A child turns a small toy car on and off with this piece, which carries the finger's push through the body's side to a switch inside. Datum: the seam plane (Z 0) and a plane 0.2 mm inside the body's wall (Y 0, inward positive); X 0 is mid-travel.
- Window in the wall: 7.1 mm long, Z −0.5 to 2.4. Its ends must stop the travel at 2 mm in all.
- Wall's outer face: Y −1.4.
- Two ribs behind, at X ±3.6, begin at Y 1.1 and back the plate from Z 0.63 up.
- Switch: 1.5 mm square knob centred at Z −1.65, reaching out to Y 0.1; switch body from Y 1.8.
- The switch has its own detent, and needs about 2 N.
- It must take a 10 N inward push, stay trapped without fasteners, and drop in from above.
- The window must stay covered at both ends of travel.
- 100,000 a year.

The window sets most of this part. A knob 5.1 mm long in a 7.1 mm window gives exactly 2 mm of travel, and 0.15 mm is left free above and below it. It stands 0.5 mm proud of the wall, with four grooves for the fingertip.

Behind it a 9.4 x 6.4 mm plate, 1 mm thick, is too large to come out through the window and still covers it by 0.15 mm at the end of travel. The plate stands 0.1 mm in front of the two ribs, and they take an inward push on the knob's middle (Z 0.95). Below Z 0.63 they don't back it: 10 N on the knob's lower edge (Z −0.35) tips the slider until the fork's feet, at Z −2.8, rest on the switch with 10 x 0.98 / 3.43 = 2.9 N, which is little for a soldered switch.

A fork on the back is open downward, so the slider drops over the switch's knob. Its slot is 1.9 mm wide, 0.2 mm clear on each side, and the switch's detent finishes the stroke.

I mould it in ABS, parted on the plate's outer face. The knob is cored from behind to a 1.2 mm front wall, which limits sink under the grooves.

CAD program (build123d, mm):

```python
"""Switch slider."""

from functools import cache
from build123d import *

WALL = 1.2
END_PLAY = 0.15  # above and below the knob in its window
BOARD_Z = -4.25
BOARD_THICK = 0.8
BOARD_TOP = BOARD_Z + BOARD_THICK
SWITCH_Y = -6.4
SWITCH_SIZE = (8.6, 4, 3.6)
SWITCH_KNOB = 1.5
TRAVEL = 2
WINDOW_LONG = 7.1
WINDOW_Z = (-0.5, 2.4)
KNOB_LONG = WINDOW_LONG - TRAVEL  # the window's ends stop the slider
SLIDER_PLAY, FORK_PLAY = 0.2, 0.4  # the fork stops short of the switch's own ends, and its detent takes the knob home
SLIDER_LONG, SLIDER_Z, SLIDER_Y, SLIDER_THICK, KNOB_Y = 9.4, (-2.8, 3.6), -10.2, 1, -12.1
KNOB_RIBS, KNOB_RIB_PITCH = 5, 1


def side_view(y=0):
    """The XZ plane at y; it faces -Y."""
    return Plane.XZ.offset(-y)


def outline(plane, corners, inset=0):
    """A face through corners (u, v) or (u, v, radius)."""
    anticlockwise = sum(a[0] * b[1] - a[1] * b[0] for a, b in zip(corners, [*corners[1:], corners[0]])) > 0
    with BuildSketch(plane) as face:
        Polygon(*[corner[:2] for corner in corners[::1 if anticlockwise else -1]], align=None)
        for u, v, radius in (corner for corner in corners if len(corner) == 3):
            fillet(face.vertices().sort_by_distance((u, v, 0))[0], radius)
        if inset:
            offset(amount=-inset, kind=Kind.INTERSECTION)
    return face.sketch


def both_sides(corners):
    """Corners on one side of the middle, and their mirror images on the other."""
    return [*corners, *[(-corner[0], *corner[1:]) for corner in reversed(corners)]]


def block(xs, ys, zs):
    with BuildPart() as part:
        with Locations((sum(xs) / 2, sum(ys) / 2, sum(zs) / 2)):
            Box(*(abs(b - a) for a, b in (xs, ys, zs)))
    return part.part


def about(middle, size):
    return middle - size / 2, middle + size / 2


@cache
def make_switch_slider():
    """Its origin is on the seam, at the middle of the plate's outer face."""
    knob_z, proud = (WINDOW_Z[0] + END_PLAY, WINDOW_Z[1] - END_PLAY), KNOB_Y - SLIDER_Y
    fork_top = BOARD_TOP + SWITCH_SIZE[2] / 2 + SWITCH_KNOB / 2 + SLIDER_PLAY
    with BuildPart() as slider:
        extrude(outline(side_view(), both_sides([(SLIDER_LONG / 2, SLIDER_Z[0], 0.8), (SLIDER_LONG / 2, SLIDER_Z[1], 0.8)])), amount=-SLIDER_THICK)
        extrude(outline(side_view(), both_sides([(KNOB_LONG / 2, knob_z[0], 0.3), (KNOB_LONG / 2, knob_z[1], 0.3)])), amount=-proud)
        with Locations((0, proud, sum(knob_z) / 2)):  # grooves between the thumb ribs
            with GridLocations(KNOB_RIB_PITCH, 0, KNOB_RIBS - 1, 1):
                Cylinder(0.22, 4, mode=Mode.SUBTRACT)
        add(block(about(0, SWITCH_KNOB + FORK_PLAY + 1.8), (0, SWITCH_Y - SWITCH_SIZE[1] / 2 - SLIDER_Y - SLIDER_PLAY), (SLIDER_Z[0], fork_top + 0.8)))  # fork for the switch's knob
        add(block(about(0, SWITCH_KNOB + FORK_PLAY), (0, 3), (SLIDER_Z[0], fork_top)), mode=Mode.SUBTRACT)
        add(block(about(0, KNOB_LONG - 2), (proud + WALL, 3), (knob_z[0] + 0.8, knob_z[1] - 0.8)), mode=Mode.SUBTRACT)
    return slider.part


result = make_switch_slider()
```
